Turned by a car's ignition key through 155°, this part withdraws the steering bolt and turns the switch. Take distances from the key side of the retaining washer, which is 0.5 mm thick and has an 18 mm hole: toward the key, the housing's bore is 24.6 mm for 2.2 mm, then 22.9 mm, narrowing to 22.5 mm at 11.1 mm; the bolt's carrier has a flat wall beyond that, 1.5 mm from the axis, which must be pushed to 11 mm by 85° and held there, and from 16 mm on a rail that passes 5 mm from the axis; and the key plug's socket, 4.1 mm between flats within a 9.4 mm circle, runs from 24.5 to 28.3 mm, its flats parallel to that wall at rest, 1.6 mm from the axis on the wall's side and 2.5 mm on the other. On the other side the switch has a 6.15 x 3.15 mm socket, 0.8 mm off the axis away from the wall and with its long side parallel to it, from 2.5 to 9.3 mm. A 4 mm ball on a 3.8 mm spring, 11.5 mm long, must press into housing notches 5.2 mm from the washer, the first of them 90° on from the wall the way the key turns, and a housing recess of 14 mm radius beside the washer, cut for a 4 mm lug that rests 70° further on, gives the end stops, which see 2 N m; 50,000 yearly, greased.

Cam, bearing, stop and both couplings are one die casting in ZnAl4Cu1, drawn along the axis. Only the ball's pocket needs a slide.

The cam is a disc of 11 mm radius cut off 1.5 mm from the axis, so at rest its flat faces the carrier's wall. A nose radius of 1.5 mm gives a reach of 9.5 x sin 85° + 1.5 = 10.96 mm at 85°, and the round edge then holds the carrier.

The stem toward the key has the same flat, to clear that wall at rest. A second flat makes its end the 3.6 mm tongue.

A 22.2 mm journal carries the part, and a collar turns under the washer with 0.2 mm of end play. A lug on the collar, 4 mm wide, meets the recess's ends. At 13 mm radius it takes 154 N.

The ball's 4 mm pocket runs past the axis to make room for the spring. The rear is cored out round that pocket to save zinc.

The part in CadQuery (millimetres):

```python
"""Camshaft, at rest.

It turns about y, with the key toward -y, the carrier's wall toward -x and the ball toward +z.
The key side of the retaining washer lies at y = 13.7 (BELL_FLOOR)."""

from math import cos, radians, sin, sqrt, tan
import cadquery as cq

DRAFT, FINE_DRAFT = 1, 0.5
PLAY = 0.2
POCKET_FRONT = -10.5
POCKET_REAR = 2.6
BELL_FLOOR = 13.7
CAM_R, CAM_FLAT, CAM_Y, CAM_NOSE_R, STEM_R = 11, 1.5, -1.8, 1.5, 4.6
JOURNAL_R, COLLAR_R, COLLAR_Y = 11.1, 12.1, 11.5
LUG_R, LUG_W, LUG_ANGLE = 13.8, 4, 70  # the stop lug stands off the detent ball's line
TONGUE_X, TONGUE_END = 2.3, -14.3
DRIVE, DRIVE_OFFSET, DRIVE_END = (6, 3), 0.8, 22  # off centre, so that the switch goes on one way only
DETENT_BALL = 4
DETENT_Y = 8.5
DETENT_SEAT = -3


def across(y, angle=0):
    """A workplane square to the part's axis; its x is the program's z, turned by the angle the way that the key turns."""
    a = radians(angle)
    return cq.Workplane(cq.Plane(origin=(0, y, 0), xDir=(sin(a), 0, cos(a)), normal=(0, 1, 0)))


journal, end = POCKET_REAR + 0.1, BELL_FLOOR - PLAY

shaft = (
    cq.Workplane("XY")
    .polyline([
        (0, journal), (JOURNAL_R, journal), (JOURNAL_R + PLAY, COLLAR_Y),
        (COLLAR_R, COLLAR_Y), (COLLAR_R, end), (0, end),
    ])
    .close()
    .revolve(360, (0, 0, 0), (0, 1, 0))
)

lug_x = sqrt(LUG_R**2 - (LUG_W / 2) ** 2)
lug = (
    across(COLLAR_Y, LUG_ANGLE)
    .moveTo(JOURNAL_R - 1, -LUG_W / 2)
    .lineTo(lug_x, -LUG_W / 2)
    .threePointArc((LUG_R, 0), (lug_x, LUG_W / 2))
    .lineTo(JOURNAL_R - 1, LUG_W / 2)
    .close()
    .extrude(end - COLLAR_Y)
)

# the noses are as round as the flat is deep, so they run into the cam's circle on its diameter
cam = (
    across(journal)
    .moveTo(CAM_NOSE_R - CAM_R, -CAM_FLAT)
    .lineTo(CAM_R - CAM_NOSE_R, -CAM_FLAT)
    .tangentArcPoint((CAM_R, 0), relative=False)
    .threePointArc((0, CAM_R), (-CAM_R, 0))
    .tangentArcPoint((CAM_NOSE_R - CAM_R, -CAM_FLAT), relative=False)
    .close()
    .extrude(CAM_Y - journal, taper=FINE_DRAFT)
)

# stem; a second flat makes its end the tongue that the plug drives
stem_flat = 0.05 - CAM_FLAT
flat = (
    cq.Workplane("XY")
    .polyline([
        (-20, journal),
        (stem_flat, journal),
        (stem_flat + (journal - TONGUE_END) * tan(radians(FINE_DRAFT)), TONGUE_END),
        (-20, TONGUE_END),
    ])
    .close()
    .extrude(10, both=True)
)
second_flat = (
    cq.Workplane("XY")
    .polyline([
        (10, POCKET_FRONT),
        (TONGUE_X, POCKET_FRONT),
        (TONGUE_X - (POCKET_FRONT - TONGUE_END) * tan(radians(DRAFT)), TONGUE_END),
        (10, TONGUE_END),
    ])
    .close()
    .extrude(10, both=True)
)
stem = (
    across(journal)
    .circle(STEM_R)
    .extrude(TONGUE_END - journal, taper=FINE_DRAFT)
    .cut(flat)
    .cut(second_flat)
)

# cored round the detent's pocket
core_depth = end - journal - 1.4
pocket_wall = (
    across(end)
    .center(10, 0)
    .slot2D(2 * 11 + 6.4, 6.4)
    .extrude(-core_depth, taper=-2 * DRAFT)
)
core = (
    across(end)
    .circle(JOURNAL_R - 2)
    .extrude(-core_depth, taper=2 * DRAFT)
    .cut(pocket_wall)
)

drive = (
    across(end)
    .center(0, DRIVE_OFFSET)
    .rect(*DRIVE)
    .extrude(DRIVE_END - end, taper=DRAFT)
    .faces(">Y")
    .edges()
    .chamfer(0.6)
)

# a cast hole, as wide as the ball at its floor
detent = (
    cq.Workplane("XY", origin=(0, DETENT_Y, DETENT_SEAT))
    .circle(DETENT_BALL / 2)
    .extrude(15, taper=-DRAFT)
)

result = shaft.union(lug).union(cam).union(stem).cut(core).union(drive).cut(detent)
```
